Job: hold a robot arm's cable trunk down in its cradle on the base, so that a tug from the moving arm stops there and not at the plugs.

- Trunk: 18 mm across, a soft, hollow wrap round six leads. Their strands, seven of 2 mm and nine of 1.5 mm, lie loose in it.
- Cradle: a flat top 38 wide and 12 mm deep along the trunk, level with the trunk's axis. It has a half-round trough of 18 mm, with a rib 3 wide and 1 high across its middle.
- The cradle has two 2.3 mm pilot holes for 2.9 mm thread-forming screws, 15 mm either side of the trunk's axis.
- A wall stands at one end of the cradle; the part must not foul it.
- A screwdriver comes from above. The part comes off whenever the base is opened.
- Indoors, one a year.

The piece is a half arch with two ears, pulled down at the ears and pushed up in the middle. That bends the arch, so the direction of the layers matters most. It is printed on its side in solid PLA, and the strands then run round the arch and out into both ears in one line. It needs no support that way.

The arch is 2.5 mm thick over the 18 mm trunk, and the ears are 3 mm thick and span the cradle's 38 mm. Between the arch and the edge of a 5.5 mm screw head about 1 mm is left. The holes are 3.4 mm, so the screws grip only in the cradle.

Inside, a rib 3 mm wide and 1 mm high lies opposite the cradle's own. The two pinch the wrap from both sides, which holds better than a smooth bore. Alone they don't reach the leads, though: the ribs leave 16 mm, and the strands, 38 mm² in all, bunch to only about 9 mm. In a hollow wrap, a tug on the leads would slide through to the plugs. So before the clamp first goes on, the leads are wound tightly with self-fusing rubber tape under the wrap, along the cradle's 12 mm, until the wrap sits tight on them at 18 mm across. The ribs then squeeze wrap and winding by 2 mm, and the winding holds the leads. It stays on them when the clamp comes off. The part is 11.6 mm deep, which leaves 0.2 mm to the wall.

The part in FreeCAD (millimetres):

```python
"""Cable clamp. Holds the trunk down in its cradle."""

import math

import FreeCAD as App
import Part
from FreeCAD import Vector

M3_CLEAR = 3.4
PLAY = 0.2  # at each end of the clamp, to clear the wall
WALL = 2.5
TRUNK_D = 18
CRADLE_W, CRADLE_D, CLAMP_EAR, CLAMP_SCREW_X = 38, 12, 3, 15  # cradle's width and depth, ears' thickness, screws' distance from the trunk's axis
RIB_W, RIB_BITE = 3, 1  # a rib in cradle and clamp presses into the trunk's wrap, which a winding of tape round the leads fills here
CLAMP_SCREWS = [(-CLAMP_SCREW_X, 0), (CLAMP_SCREW_X, 0)]


def trunk_seat(length):
    """The trunk's bore along z, about the middle of its rib."""
    r = TRUNK_D / 2
    end, foot, crest = length / 2, RIB_W / 2, RIB_W / 2 - RIB_BITE
    points = [
        (0, -end),
        (0, end),
        (r, end),
        (r, foot),
        (r - RIB_BITE, crest),
        (r - RIB_BITE, -crest),
        (r, -foot),
        (r, -end),
        (0, -end),
    ]
    profile = Part.Face(Part.makePolygon([Vector(0, y, z) for y, z in points]))
    return profile.revolve(Vector(0, 0, 0), Vector(0, 0, 1), 360)


radius = TRUNK_D / 2 + WALL
half_w = CRADLE_W / 2
half_d = CRADLE_D / 2 - PLAY
ear_x = math.sqrt(radius**2 - CLAMP_EAR**2)  # where the ears meet the arch

arch = Part.Arc(
    Vector(-ear_x, -half_d, CLAMP_EAR),
    Vector(0, -half_d, radius),
    Vector(ear_x, -half_d, CLAMP_EAR),
).toShape()
ears = Part.makePolygon([
    Vector(ear_x, -half_d, CLAMP_EAR),
    Vector(half_w, -half_d, CLAMP_EAR),
    Vector(half_w, -half_d, 0),
    Vector(-half_w, -half_d, 0),
    Vector(-half_w, -half_d, CLAMP_EAR),
    Vector(-ear_x, -half_d, CLAMP_EAR),
])
profile = Part.Face(Part.Wire([arch] + ears.Edges))
clamp = profile.extrude(Vector(0, 2 * half_d, 0))

clamp = clamp.cut(trunk_seat(CRADLE_D).rotated(Vector(0, 0, 0), Vector(1, 0, 0), -90))
for x, y in CLAMP_SCREWS:
    clamp = clamp.cut(Part.makeCylinder(M3_CLEAR / 2, CLAMP_EAR + 2, Vector(x, y, -1)))

result = clamp
Part.show(result)
```
